Design the pin that joins a seat-lift actuator to its brackets. The same pin serves both ends of the actuator. At each end the eye is 28 to 29.2 mm wide with a 10.2 mm hole. It sits between two steel plates, each 5 mm thick with a reamed 10 mm hole. Their outer faces are 40 mm apart, up to 40.4 after welding. The actuator pushes with up to 6000 N and swings slowly as the seat rises. The pin must not turn in the plates or work its way out, yet must come out for service. Padded leg cuffs pass close by on both sides, so as little as possible may stand out. Two per machine, 600 a year.

The eye's hole fixes the diameter at 10 mm, so the steel has to make up for it. Each plate takes 3000 N at 17.5 mm from the middle, and the eye spreads its load over 28 mm: 3000 × (17.5 − 7) = 31.5 N m, or about 325 MPa in bending. Plain carbon steel would be close to yield, so the pin is 42CrMo4, turned, hardened and ground.

The first 5 mm under the head measure 10.04 mm and are pressed into one plate, which stops the pin from turning there. The remaining 35.4 mm measure 9.96 mm and slide through the eye and the other plate. A 14 mm head, only 2 mm high, closes one end. At the other a 9.6 mm groove takes a circlip, with 1.5 mm of pin left beyond it. With the circlip off, the pin is driven back out.

CAD program (OpenSCAD, mm):

```openscad
// Actuator pin. It is tight in one lug. Head and circlip are low, as the knee cuffs pass close by.

$fn = 96;

LEAD_IN = 0.5;
RUNNING = 0.04;  // taken off where the pin slides through the eye and the other plate
PRESS = 0.04;  // added to a seat that is pressed in
WELD_PLAY = 0.4;  // what welding may add to the width over both plates
LUG_T = 5;
ARM = 30;
EYE_PIN_D = 10;
GROOVE = [9.6, 1.1];  // DIN 471

// The height at which step i begins.
function step_z(steps, i, start) =
    i == 0 ? start : step_z(steps, i - 1, start) + steps[i - 1][1];

// A shaft along z of [diameter, length] steps, with a lead-in at both ends.
module revolve_steps(steps, start = 0) {
    n = len(steps);
    r1 = steps[0][0] / 2;
    r2 = steps[n - 1][0] / 2;
    end = step_z(steps, n, start);

    rotate_extrude()
        polygon(concat(
            [[0, start], [r1 - LEAD_IN, start], [r1, start + LEAD_IN]],
            [for (i = [1 : n - 1], d = [steps[i - 1][0], steps[i][0]])
                [d / 2, step_z(steps, i, start)]],
            [[r2, end - LEAD_IN], [r2 - LEAD_IN, end], [0, end]]
        ));
}

// The steps of a shaft's end from the near side of its circlip groove.
function clip_end(d, spare = 2) = [GROOVE, [d, spare]];

EYE_GRIP = ARM + 2 * LUG_T + WELD_PLAY;

revolve_steps(concat(
    [
        [14, 2],
        [EYE_PIN_D + PRESS, LUG_T],
        [EYE_PIN_D - RUNNING, EYE_GRIP - LUG_T]
    ],
    clip_end(EYE_PIN_D - RUNNING, 1.5)
), -2);
```
